This upper housing keeps rain and fingers off the motor mount at the end of a quadcopter's arm. The datum is where the arm's axis meets the motor's, heights upwards. The mount's flat top is at 34 mm; it reaches 140 mm inboard, is 112 mm wide there, and is rounded to 44 mm radius under the motor. Its top edge has a 0.8 mm chamfer. A controller case, 61 × 120 mm, is bolted onto it through this housing, centred 112.5 mm inboard, with M4 screws at ±23 and ±50 mm and plug openings of 36 × 13 mm at ±47 mm across. The motor's spinning bell, 150 mm in diameter, has its lower rim at 48 mm. The arm's tube is 50 mm thick. A lower housing meets this one at height 0, with 3.5 mm tapping screws on 68 mm radius, 40° and 105° either side of outboard. Cooling air must get in. Moulds may have no slides; 400 a year.

At 400 a year a simple two-plate mould pays. Glass-filled PA6 is stiff enough at a 2.4 mm wall, and the sides have at least 1.5° of draft.

The deck is 2 mm thick and lies between mount and controller case, so the case's own screws hold the shell. Round the motor a collar rises to 46 mm, leaving 2 mm below the bell.

The arm's window would normally need a slide. Its sides lean 4° instead, so cavity and core shut on each other there. It is about 62 mm wide at the arm's axis and 26.5 mm high, and the gap round the tube lets air in. Two 10 mm vents in the side walls can't be moulded without slides, so they are drilled afterwards.

Four bosses on ribs take the tapping screws, and a step in the rim locates the lower housing. The deck's inside corners are rounded by 1.2 mm, which the chamfer on the mount's edge clears.

The model, in CadQuery:

```python
"""Pod shell."""

import math
import cadquery as cq

MOUNT_TOP = 34
CASE_X = -112.5
CASE_SCREWS = [(i * 23, j * 50) for i in (1, -1) for j in (1, -1)]
LEAD_Y = 47
LEAD_WINDOW = (36, 13)
POD_WALL, POD_BACK, POD_DRAFT, POD_LIP, TUBE_WAY = 2.4, 144, 1.5, 2, (31, 26.5, 16)
SHUT_OFF = 4  # the tube window's sides lean so far, as do the faces on which cavity and core shut there
POD_FILLET = POD_WALL / 2
SHELL_ROWS = [(0, 88, 60), (18, 87.5, 59.5), (36, 81, 59)]  # height, radius of the round, half width of the box
BOSS_H = 14
COLLAR_Z, COLLAR_R, THROAT_Z, THROAT_R, VENT_Z, VENT_D, VENT_ANGLE = 46, 77, 44, 74, 26, 10, 120
POD_SCREW_R, POD_SCREW_ANGLES = 68, (40, 105, -105, -40)
POD_SCREWS = [(POD_SCREW_R * math.cos(math.radians(a)), POD_SCREW_R * math.sin(math.radians(a))) for a in POD_SCREW_ANGLES]
CLEAR = {3: 3.4, 4: 4.5, 5: 5.5, 6: 6.6, 8: 8.4}


def tan(angle):
    return math.tan(math.radians(angle))


def moved(points, x, y):
    return [(a + x, b + y) for a, b in points]


CASE_BOLTS = moved(CASE_SCREWS, CASE_X, 0)
LEAD_WINDOWS = [(CASE_X, j * LEAD_Y) for j in (1, -1)]
CASE_Z = SHELL_ROWS[-1][0]


def pod_section(z, radius, half, inset=0):
    """The housing's plan at that height: the round under the motor, blended into the box under the controller."""
    back = POD_BACK - abs(z) * tan(POD_DRAFT) - inset
    r, h, corner, blend = radius - inset, half - inset, 7 - inset, 24 + inset
    # the blend touches the box's side at (x, h) and the round at (tx, ty)
    x = -math.sqrt((r + blend) ** 2 - (h + blend) ** 2)
    tx, ty = x * r / (r + blend), (h + blend) * r / (r + blend)
    return (
        cq.Workplane("XY", origin=(0, 0, z))
        .moveTo(tx, -ty)
        .threePointArc((r, 0), (tx, ty))
        .tangentArcPoint((x, h), relative=False)
        .lineTo(corner - back, h)
        .tangentArcPoint((-back, h - corner), relative=False)
        .lineTo(-back, corner - h)
        .tangentArcPoint((corner - back, -h), relative=False)
        .lineTo(x, -h)
        .tangentArcPoint((tx, -ty), relative=False)
        .close()
    )


def loft_sections(sections):
    return cq.Workplane(obj=cq.Solid.makeLoft([s.val() for s in sections], True))


def tube_way():
    """The upper half of the window round the arm, which also lets in cooling air."""
    half, height, radius = TUBE_WAY
    low, high = half + POD_LIP * tan(SHUT_OFF), half - height * tan(SHUT_OFF)
    window = (
        cq.Sketch()
        .polygon([(low, -POD_LIP), (high, height), (-high, height), (-low, -POD_LIP), (low, -POD_LIP)])
        .vertices(">Y")
        .fillet(radius)
        .reset()
    )
    return cq.Workplane("YZ", origin=(-POD_BACK - 4, 0, 0)).placeSketch(window).extrude(POD_WALL + 6)


def shell_skin():
    """The walls rise to the deck, and the collar stands on it with a rounded foot."""
    _, radius, half = SHELL_ROWS[-1]
    foot = (radius - 0.2, CASE_Z)
    above_deck = (
        cq.Sketch()
        .polygon([(2 * POD_BACK, CASE_Z), foot, (COLLAR_R, COLLAR_Z), (2 * POD_BACK, COLLAR_Z), (2 * POD_BACK, CASE_Z)])
        .vertices(cq.NearestToPointSelector((*foot, 0)))
        .fillet(POD_FILLET)
        .reset()
    )
    skin = loft_sections([pod_section(*row) for row in [*SHELL_ROWS, (COLLAR_Z, COLLAR_R + 0.4, half - 0.3)]])
    return skin.cut(cq.Workplane("XZ").placeSketch(above_deck).revolve(360, (0, 0, 0), (0, 1, 0)))


def shell_room():
    """What the core leaves hollow: all but the wall, and four screw bosses on ribs."""
    _, radius, half = SHELL_ROWS[-1]
    rows = [*SHELL_ROWS[:-1], (MOUNT_TOP, radius + 0.7, half + 0.05)]
    room = loft_sections([pod_section(*row, POD_WALL) for row in rows]).faces(">Z").edges().fillet(POD_FILLET)
    room = room.union(
        cq.Workplane(
            obj=cq.Solid.makeCone(
                radius - 1.1, COLLAR_R - 1.6, THROAT_Z - MOUNT_TOP + POD_WALL, cq.Vector(0, 0, MOUNT_TOP - POD_WALL)
            )
        )
    )
    room = room.union(pod_section(*SHELL_ROWS[0], POD_WALL / 2).extrude(POD_LIP + 0.2))

    rib = (
        cq.Workplane("YZ", origin=(POD_SCREW_R + 2, 0, 0))
        .polyline([(0.6, POD_LIP + 0.5), (1.05, COLLAR_Z), (-1.05, COLLAR_Z), (-0.6, POD_LIP + 0.5)])
        .close()
        .extrude(20)
    )
    for angle in POD_SCREW_ANGLES:
        room = room.cut(rib.rotate((0, 0, 0), (0, 0, 1), angle))
    for x, y in POD_SCREWS:
        room = room.cut(cq.Workplane(obj=cq.Solid.makeCone(3.6, 3.85, BOSS_H, cq.Vector(x, y, 0))))
        room = room.union(cq.Workplane(obj=cq.Solid.makeCone(1.45, 1.3, BOSS_H, cq.Vector(x, y, 0))))

    deck = cq.Workplane("XY", origin=(0, 0, MOUNT_TOP))
    lead_windows = deck.pushPoints(LEAD_WINDOWS).rect(*LEAD_WINDOW).extrude(CASE_Z - MOUNT_TOP).edges("|Z").fillet(4.5)
    case_bolts = (
        cq.Workplane("XY", origin=(0, 0, MOUNT_TOP))
        .pushPoints(CASE_BOLTS)
        .circle(CLEAR[4] / 2)
        .extrude(CASE_Z - MOUNT_TOP)
    )
    return room.union(lead_windows).union(case_bolts)


def shell_throat():
    """The opening round the motor, and the room above each boss."""
    throat = cq.Workplane("XY", origin=(0, 0, THROAT_Z)).circle(THROAT_R).extrude(COLLAR_Z - THROAT_Z)
    height = THROAT_Z - BOSS_H
    top = 2 * (4.1 + height * tan(3))
    above_boss = (
        cq.Workplane("XY", origin=(POD_SCREW_R, 0, BOSS_H))
        .rect(8.2, 8.2)
        .workplane(offset=height)
        .rect(top, top)
        .loft(ruled=True)
    )
    for angle in POD_SCREW_ANGLES:
        throat = throat.union(above_boss.rotate((0, 0, 0), (0, 0, 1), angle))
    return throat


def make_pod_shell():
    """The upper housing; its deck is clamped between the mount and the controller case."""
    shell = shell_skin()
    for hollow in (shell_room(), shell_throat(), tube_way()):
        shell = shell.cut(hollow)
    vent = cq.Workplane("YZ", origin=(0, 0, VENT_Z)).circle(VENT_D / 2).extrude(100)
    for j in (1, -1):
        shell = shell.cut(vent.rotate((0, 0, 0), (0, 0, 1), j * VENT_ANGLE))
    return shell


result = make_pod_shell()
```
